- What it does: one sheet of the 52 mm long iron core of a motor's stator, with the winding on its teeth.
- Datum: the motor's axis, 0° on x.
- Sheets above and below: 104 make the core. They are self-bonding, and are baked together in a fixture.
- Rotor inside: 22 magnets, 79 mm over their crowns. They may run 0.3 mm off centre.
- Housing outside: bore 105 mm H7, with a keyway 3 mm wide to radius 53.35 at 0°. The core is glued in.
- Winding: 24 coils, one on each tooth, each 26 turns of 0.85 mm wire, laid in place by a needle from the bore. Film 0.15 mm thick lines the slots.
- Duty: 10 N·m continuous, 20 N·m peak for the whole core, at up to 344 rpm. The winding may reach 120 °C.
- Quantity: 62,400 a year.

At 344 rpm, 11 pole pairs give 344/60 × 11 = 63 Hz, low enough for 0.5 mm M400-50A sheet. The quantity carries a progressive die, whose pilots keep the bore true to the outline.

- An 80 mm bore leaves a 0.5 mm gap to the magnets, and 0.2 mm when they run fully off centre.
- The 24 teeth are 4.5 mm wide with parallel sides, and the slots reach radius 50. Each slot has about 68 mm². Two coil sides put 52 × 0.567 = 29.5 mm² of copper in it, a 43% fill that leaves room for film and needle.
- The slot mouth is 2.6 mm, so the needle can enter. Corners are rounded 0.5 mm.
- The outside is 104.92 mm, which leaves 0.08 mm on the diameter for glue.
- A tab 2.9 mm wide, out to radius 53.25, keeps every sheet in line and keys the core.

CAD program (CadQuery, mm):

```python
"""Stator lamination. A tooth and the tab lie on +x."""

import math
import cadquery as cq

STATOR_D, STATOR_BORE = 105, 80
BOND = 0.08
SHEET_T = 0.5
TAB_W, TAB_R, TAB_PLAY = 3, 53.25, 0.1  # keys each sheet in the housing
SLOTS, TOOTH_W, SLOT_MOUTH, SLOT_CORNER = 24, 4.5, 2.6, 0.5
TIP_R, SLOT_R = 40.9, 50  # back of the tooth tips, and the slots' bottom
SLOT_PITCH = 360 / SLOTS


def slot_side(inset=0):
    """One side of a slot that lies along x, inset from the iron: the end of the tooth tip, the corner behind the tip, the bottom corner."""
    half = math.radians(SLOT_PITCH / 2)
    tip, flank, bottom = TIP_R + inset, TOOTH_W / 2 + inset, SLOT_R - inset
    return [((tip - SLOT_MOUTH / 2 * math.sin(half)) / math.cos(half), SLOT_MOUTH / 2),
            (tip * math.cos(half) + flank * math.sin(half), tip * math.sin(half) - flank * math.cos(half)),
            (bottom, bottom * math.tan(half) - flank / math.cos(half))]


def slot():
    """A slot through the sheet, with its mouth running out into the bore."""
    side = [(STATOR_BORE / 2 - 1, SLOT_MOUTH / 2), *slot_side()]
    return (
        cq.Workplane("XY")
        .polyline([(x, -y) for x, y in side] + side[::-1])
        .close()
        .extrude(SHEET_T)
        .edges("|Z")
        .filter(lambda e: abs(e.Center().y) > SLOT_MOUTH)
        .fillet(SLOT_CORNER)
        .val()
    )


tab = cq.Workplane("XY", origin=(SLOT_R, 0, 0)).box(
    TAB_R - SLOT_R, TAB_W - TAB_PLAY, SHEET_T, centered=(False, True, False)
)
slot_cutter = slot()

lamination = (
    cq.Workplane("XY")
    .circle((STATOR_D - BOND) / 2)
    .circle(STATOR_BORE / 2)
    .extrude(SHEET_T)
    .union(tab)
    .polarArray(0, SLOT_PITCH / 2, 360, SLOTS)
    .cutEach(lambda loc: slot_cutter.moved(loc))
)

result = lamination
```
